- Top of a gantry's lifting ram: it lands on the lower end buffers and takes a cable chain.
- Datum: the ram's axis. The ram is a steel tube, 100 mm square with 10 mm walls; the cap stays on it for good.
- Two buffers, 40 mm in diameter, wait below, 59 mm left and right and 68 in front. Each pushes up to 14 kN.
- The cap sinks into a box: side walls 84 mm from the axis, front wall 93 mm.
- A drive pinion passes 52 mm behind the axis; nothing may reach it.
- The chain stands on two feet with M6 screws, 62 mm left and right, 15 behind the axis. Its hose and cable go down into the tube.
- One per machine, 60 a year.

The buffers set both outline and thickness. To cover them, the cap must reach 79 mm sideways and 88 forward. It is 164 mm wide, which leaves 2 mm to each side wall, and ends 88 mm in front, 5 mm from the front wall.

The buffers press 18 mm ahead of the tube's face: 2 x 14 000 x 18/(164 x 12²/6) = 128 MPa in a 12 mm plate. S235 carries that, and it welds to the tube.

At the back the cap stops at 44 mm, inside the tube's own 50 mm face. The weld then lies on the tube's end and stays out of the pinion's way.

A slot of 70 x 26 mm over the tube's cavity lets the lines through. The two M6 threads for the chain's feet lie beyond its ends. The outline is laser-cut, and the threads are tapped after welding.

CAD program (CadQuery, mm):

```python
"""Ram cap."""

import cadquery as cq


def row(pitch, count, about=0):
    return [about + pitch * (k - (count - 1) / 2) for k in range(count)]


BASE_R = 5
BOX_D = 200
RAM_AHEAD = 95
RAM_CAP_W, RAM_CAP_FRONT, RAM_CAP_BACK, RAM_CAP_T, RAM_CAP_SLOT = 164, -88, 44, 12, (70, 26)
CHAIN_H = 60
CHAIN_FOOT_SCREWS = row(124, 2)
Z_CHAIN_RADIUS = 75
Z_CHAIN_ON_RAM = RAM_AHEAD - BOX_D - CHAIN_H / 2 + 2 * Z_CHAIN_RADIUS
RAM_CAP_THREADS = [(s, Z_CHAIN_ON_RAM) for s in CHAIN_FOOT_SCREWS]

cap = (
    cq.Workplane("XY")
    .center(0, (RAM_CAP_FRONT + RAM_CAP_BACK) / 2)
    .rect(RAM_CAP_W, RAM_CAP_BACK - RAM_CAP_FRONT)
    .extrude(RAM_CAP_T)
    .edges("|Z")
    .fillet(BASE_R)
    .faces(">Z")
    .workplane(origin=(0, 0, RAM_CAP_T))
    .pushPoints([(0, Z_CHAIN_ON_RAM)])
    .slot2D(*RAM_CAP_SLOT)
    .cutThruAll()
    .faces(">Z")
    .workplane(origin=(0, 0, RAM_CAP_T))
    .pushPoints(RAM_CAP_THREADS)
    .hole(6)
)

result = cap
```
